A cord clamp has two saddles of 10 mm radius that close no nearer than 11 mm, too far apart for a firm grip on cords of 8.3 to 13.3 mm. One of these parts in each saddle fills the difference; an electrician pulls both out with his fingers when the cord is thicker. Measured from the bottom of the saddle, a slot 7 mm across the cord and 1.8 mm along it runs 5 mm deep, narrowing to about 6.8 mm, then opens into a window 8.4 mm wide that ends at 10 mm. The shallower saddle is 15 mm wide at its mouth, and both bear on four ribs, each 1.8 mm wide and 1.8 mm from the next, which take up 12.6 mm along the cord, centred on the slot. Each part passes on 67 N of pull along the cord. The yearly need is 200,000.

To grip an 8.3 mm cord, the pair must close well below that. Each pad is 2.3 mm thick with a bead 0.5 mm high across the cord, which brings the gap from 11 to 5.4 mm at the beads. The pad is 11 mm wide and 9 mm long, inside the saddle's bearing length; it rests on the two middle ribs and overhangs them by 1.8 mm at each end.

Two prongs, 1.4 mm square and 6.5 mm over their outsides, enter the slot. Their barbs measure 7.7 mm across, so each prong bends inward by about 0.45 mm before it springs out in the window. The barbs slope on both sides: one slope leads them in, the other lets fingers pull the pad out again. A square shoulder would hold harder but need a tool.

A key between the prongs, 1.8 x 1.4 mm, backs them against the cord's pull; alone it would see 27 MPa of shear (67/2.5).

Nylon PA6 gives the prongs their spring. The piece is moulded, drawn along the cord and parted through the middle of bead and prongs.

The part in CadQuery (millimetres):

```python
"""Clamp insert. y points away from the cord and is 0 on the saddle; z runs along the cord."""

import cadquery as cq

DRAFT = 0.5
SADDLE_R = 10
PAD_W, PAD_H, PAD_T, BEAD_W, BEAD_H = 11, 9, 2.3, 2, 0.5
THROAT_L = 5
KEY_W = 1.8
KEY_L = 3
KEY_H = 1.4
PRONG_SPAN, PRONG_T, BARB, BARB_L, BARB_LAND = 6.5, 1.4, 0.6, 1.9, 0.3


def drafted_pad(thickness, height):
    """The pad's outline at z = 0, drawn to the height; it narrows on the way."""
    saddle = cq.Workplane("XY", origin=(0, -SADDLE_R, 0))
    outer = saddle.circle(SADDLE_R).extrude(height, taper=DRAFT)
    inner = saddle.circle(SADDLE_R - thickness).extrude(height, taper=-DRAFT)
    sides = cq.Workplane("XY").rect(PAD_W, 2 * SADDLE_R).extrude(height, taper=DRAFT)
    return outer.cut(inner).intersect(sides)


x, root, crest = PRONG_SPAN / 2, -PAD_T / 2, THROAT_L + BARB

# two prongs whose barbs slope both ways, so that fingers pull the insert out; between them a key takes the cord's pull
prongs = (
    cq.Workplane("XY")
    .polyline([
        (x - PRONG_T, root),
        (x, root),
        (x, THROAT_L),
        (x + BARB, crest),
        (x + BARB, crest + BARB_LAND),
        (x, THROAT_L + BARB_L),
        (x - PRONG_T, THROAT_L + BARB_L),
    ])
    .close()
    .extrude(KEY_H / 2)
    .mirror("YZ", union=True)
)
key = (
    cq.Workplane("XY", origin=(0, root, 0))
    .rect(KEY_W, PAD_T / 2 + KEY_L, centered=(True, False))
    .extrude(KEY_H / 2)
)

insert = (
    drafted_pad(PAD_T, PAD_H / 2)
    .union(drafted_pad(PAD_T + BEAD_H, BEAD_W / 2))
    .union(prongs)
    .union(key)
    .mirror("XY", union=True)
)

result = insert
```
